This part hangs a horizontal linear axis, as a cantilever, on the side of a moving block. Both have their mounting faces in one vertical plane. From a datum at the block's lower edge, y to the rear and z up, the block has M5 threads at y -11.5, 11.5 and 34.5 and 3 mm pins at -22 and 23, all at z 6.5. The block stands on a table, whose flat top at z 0 reaches 9.5 mm past the mounting plane, under this part. The axis is 54 mm wide about z 40.5. It has M5 threads on that line at y 26, -93 and -193, and 4 mm pins at z 51.5, y -18 and -168. All pins stand 4 mm proud. The axis's motor covers y 1 to 61, z 19.5 to 61.5, and can slide to within 8.5 mm of the mounting plane. Someone may lean on the axis's end, at y -234, with 100 N. Nothing may hang below the axis in front of y -30. 60 a year.

Since both faces share a plane, one flat plate can carry both, and its flatness lines them up. It is milled from 6.35 mm 6061 and anodised.

The plate is an L: a bar 241 mm long and 42.5 high behind the axis, and a leg 71 mm wide down to the block. The bar's lower edge is at z 25, above the axis's underside at 13.5. In front of the leg the bar alone would carry 100 N × 205 mm = 20.5 N m; over 6.35 × 42.5² / 6 = 1,912 mm³ that is 11 MPa. The inner corner has R3.5.

Pins set the position, in slip-fit holes 4.2 mm deep that leave 2.15 mm closed behind them. Screws only clamp.

The leg's lower edge is at z 0.3, within 0.1, so that it stays at least 0.2 mm clear of the table. At z 0 it would have no gap: milled 0.1 mm low, it would keep the pins out of their holes, which have only 0.04 mm of slip. The leg's countersinks reach down to z 0.9, so at least 0.5 mm stays below them.

Under the motor there is 8.5 mm at worst. Plate and button head would take 9.1, so that one axis screw is countersunk. The leg's screws are countersunk too.

The model, in build123d:

```python
"""Y bracket."""

from dataclasses import dataclass
from build123d import *

UP = (0, 0, 1)
RIGHT = (1, 0, 0)
LEFT = (-1, 0, 0)
ON_BASE = (Align.CENTER, Align.CENTER, Align.MIN)
CUT = Mode.SUBTRACT
DECK_TOP = 145
AXIS_W = 54
TABLE_TOP = 51
TABLE_L = 72
OVERRUN = 3
X_TABLE = OVERRUN + TABLE_L / 2
X_ORIGIN, Y_ORIGIN = (-117, 69, DECK_TOP), (-104.5, 105, 236.5)
Y_MOUNT_X, BASE_PINS = (10, 129, 229), [(54, -11), (204, -11)]
ARM_AT = (X_ORIGIN[0] + X_TABLE, X_ORIGIN[1], DECK_TOP + TABLE_TOP)
ADAPTER_BACK = 42
BEAM_Z = Y_ORIGIN[2] - AXIS_W / 2 - ARM_AT[2]
Y_BRACKET_T, Y_BRACKET_FRONT, Y_BRACKET_LEG, Y_BRACKET_Z = 6.35, -199, -29, 25
LEG_SCREWS, LEG_SCREW_Z = (-11.5, 11.5, 34.5), 6.5
LEG_PINS = (-22, 23)
LEG_GAP = 0.3  # within 0.1; the pins alone set the height, and the leg stays clear of the table
PITCH = {1.6: 0.35, 2: 0.4, 2.5: 0.45, 3: 0.5, 4: 0.7, 5: 0.8}
CLEARANCE = {1.6: 1.8, 2: 2.2, 2.5: 2.9, 3: 3.4, 4: 4.5, 5: 5.5}
COUNTERBORE = {2.5: 4.8, 3: 6.4, 4: 7.5, 5: 9.5}
COUNTERSINK, LEAD_IN = 2.24, 0.3
SLIP = 0.04


@dataclass
class Holes:
    """Like holes that start at places and run along way. kind: drilled, reamed or bored (size is the diameter); tapped, clear, counterbored or countersunk (size is the screw's)."""
    kind: str
    size: float
    places: list
    way: tuple
    depth: float
    blind: bool = False
    seat: float = 0
    fine: float = 0
    narrow: float = 0  # a counterbore's diameter, where the wall has no room for the usual one

    @property
    def pitch(self):
        return self.fine or PITCH[self.size]

    @property
    def bore(self):
        if self.kind == "tapped":
            return round(self.size - self.pitch, 2)
        return CLEARANCE[self.size] if self.kind in ("clear", "counterbored", "countersunk") else self.size

    @property
    def drilled(self):
        return self.depth + (3 * self.pitch if self.kind == "tapped" and self.blind else 0)

    @property
    def mouth(self):
        return {"tapped": self.size, "counterbored": self.narrow or COUNTERBORE.get(self.size), "countersunk": COUNTERSINK * self.size,
                "reamed": self.size + 2 * LEAD_IN, "bored": self.size + 2 * LEAD_IN}.get(self.kind, self.bore)

    def seats(self, sunk=None):
        """Where the heads bear, z out of the hole."""
        return [facing(Vector(p) + Vector(self.way) * (self.seat if sunk is None else sunk), -Vector(self.way)) for p in self.places]


def facing(place, way):
    """A place whose z points along way; its x stays level."""
    way = Vector(way)
    return Plane(place, x_dir=RIGHT if abs(way.Z) > 0.5 else Vector(UP).cross(way), z_dir=way).location


def drill(table):
    for holes in table.values():
        with Locations(*[facing(p, holes.way) for p in holes.places]):
            Cylinder(holes.bore / 2, holes.drilled, align=ON_BASE, mode=CUT)
            if holes.kind in ("tapped", "counterbored"):
                Cylinder(holes.mouth / 2, holes.seat or holes.depth, align=ON_BASE, mode=CUT)
            elif holes.mouth > holes.bore:
                Cone(holes.mouth / 2, holes.bore / 2, (holes.mouth - holes.bore) / 2, align=ON_BASE, mode=CUT)


Y_START, Y_MIDDLE = Y_ORIGIN[1] - ARM_AT[1], BEAM_Z + AXIS_W / 2
Y_BRACKET_HOLES = {
    "leg": Holes("countersunk", 5, [(-Y_BRACKET_T, y, LEG_SCREW_Z) for y in LEG_SCREWS], RIGHT, Y_BRACKET_T),
    "leg pins": Holes("reamed", 3 + SLIP, [(0, y, LEG_SCREW_Z) for y in LEG_PINS], LEFT, 4.2, blind=True),
    "axis": Holes("clear", 5, [(-Y_BRACKET_T, Y_START - x, Y_MIDDLE) for x in Y_MOUNT_X[1:]], RIGHT, Y_BRACKET_T),
    "under motor": Holes("countersunk", 5, [(-Y_BRACKET_T, Y_START - Y_MOUNT_X[0], Y_MIDDLE)], RIGHT, Y_BRACKET_T),  # the motor slides over it to slacken the belt
    "pins": Holes("reamed", 4 + SLIP, [(0, Y_START - x, Y_MIDDLE - y) for x, y in BASE_PINS], LEFT, 4.2, blind=True),
}

top = BEAM_Z + AXIS_W
with BuildPart() as bracket:
    with BuildSketch(Plane.YZ) as outline:
        Polygon((Y_BRACKET_LEG, LEG_GAP), (ADAPTER_BACK, LEG_GAP), (ADAPTER_BACK, top), (Y_BRACKET_FRONT, top), (Y_BRACKET_FRONT, Y_BRACKET_Z), (Y_BRACKET_LEG, Y_BRACKET_Z), align=None)
        fillet(outline.vertices().sort_by_distance((Y_BRACKET_LEG, Y_BRACKET_Z, 0))[0], 3.5)
        fillet(outline.vertices().group_by(Axis.X)[0], 2)
    extrude(amount=-Y_BRACKET_T)
    drill(Y_BRACKET_HOLES)

result = bracket.part
```
